Please design the housing that keeps dust and splash (IP54) off the gearmotor under a wall-mounted grease pump; 2,000 a year.

Its top is clamped between motor and pump body. Datum: shaft axis and the body's flat underside, x along the motor, y toward the wall. An 18 mm pilot and three M6 screws on a 36 mm circle, at 45°, 165° and 285°, pass through. The motor is made for a 3 mm thickness here.

The gear case is 60 mm across and 40 deep. The motor can, 50 mm across, lies 30 below the datum at y 28.5; its terminals end at x 111, with 15 mm wanted beyond for wires.

A cover, 11.5 mm deep inside, closes the underside on a foam gasket 3.5 mm wide. Its M4 × 14 screws pass 8.35 mm before reaching your part, at (-29.5, -32.5), (29.5, -32.5), (125, 1.5), (125, 55) and (-29.5, 55).

The motor is an L in plan, a round gear case with a can to one side, so the box is an L too: 166.5 × 99.5 mm and 53 deep. Pressure die casting in A380 gives this shape with 3 mm walls and 1° of draft, drawn toward the open side.

The wall passes the gear case with about 2 mm to spare. The can hangs 2 mm below the rim, into the cover's depth, which keeps the box shallow.

At each of the five corners the wall steps inward round the screw. The screws therefore stand outside the gasket line, and their holes cannot let water in. The ears there are 6 mm thick, so an M4 × 14 screw finds 5.65 mm of thread.

The 3 mm floor has an 18.5 mm hole for the pilot and three of 6.6 mm for the screws.

CAD program (CadQuery, mm):

```python
"""Motor box, the way up it hangs: z = 0 is the open rim, and the body's underside (the datum) is at z = 53."""

from math import cos, radians, sin
import cadquery as cq

M4 = (4, 0.7, 3.3)
DRAFT = 1
BOX_X, ARM_X, HEAD_Y, STEP_Y, BACK_Y, BOX_H, BOX_WALL = 35.5, 131, -38.5, -4.5, 61, 53, 3
CORNER_R = 6
NOTCH = 11
BOX_EAR = 6
BOX_CORNERS = [(-BOX_X, HEAD_Y, 1, 1), (BOX_X, HEAD_Y, -1, 1), (ARM_X, STEP_Y, -1, 1),
               (ARM_X, BACK_Y, -1, -1), (-BOX_X, BACK_Y, 1, -1)]  # x, y and the way inward
COVER_SCREWS = [(x + u * CORNER_R, y + v * CORNER_R) for x, y, u, v in BOX_CORNERS]
PILOT_D = 18
MOTOR_R = 18
MOTOR_HOLE = 6.6
MOTOR_SCREWS = [(MOTOR_R * cos(radians(a)), MOTOR_R * sin(radians(a))) for a in range(45, 360, 120)]


def drafted(plan, height, angle=DRAFT, edge=0):
    """A prism that narrows away from its plan, with its far edge rounded."""
    prism = cq.Workplane("XY").placeSketch(plan).extrude(height, taper=angle)
    if edge:
        prism = prism.faces(">Z").edges().fillet(edge)
    return prism


def box_outline(inset=0, notched=True):
    """The L of box and cover as (x, y, radius), with a notch for each screw."""
    corners = []
    for x, y, u, v in BOX_CORNERS:
        x, y, r = x + u * inset, y + v * inset, 2 if inset else 3
        notch = [(x, y + v * NOTCH, r), (x + u * NOTCH, y + v * NOTCH, NOTCH - CORNER_R + inset), (x + u * NOTCH, y, r)]
        corners.append(notch[::u * v] if notched else [(x, y, CORNER_R)])
    step = [(BOX_X - inset, STEP_Y + inset, 3 + inset)]
    return sum(corners[:2] + [step] + corners[2:], [])


def box_plan(inset=0, notched=True):
    outline = box_outline(inset, notched)
    points = [(x, y) for x, y, _ in outline]
    plan = cq.Sketch().polygon([*points, points[0]])
    for x, y, r in outline:
        plan = plan.reset().vertices(cq.selectors.NearestToPointSelector((x, y, 0))).fillet(r)
    return plan.reset()


def box_casting():
    return (
        drafted(box_plan(), BOX_H)
        .union(drafted(box_plan(notched=False), BOX_EAR))
        .cut(drafted(box_plan(BOX_WALL), BOX_H - BOX_WALL, edge=1))
    )


result = (
    box_casting()
    .copyWorkplane(cq.Workplane("XY", origin=(0, 0, BOX_H)))
    .pushPoints([(0, 0)])
    .hole(PILOT_D + 0.5)
    .pushPoints(MOTOR_SCREWS)
    .hole(MOTOR_HOLE)
    .pushPoints(COVER_SCREWS)
    .hole(M4[0])
)
```
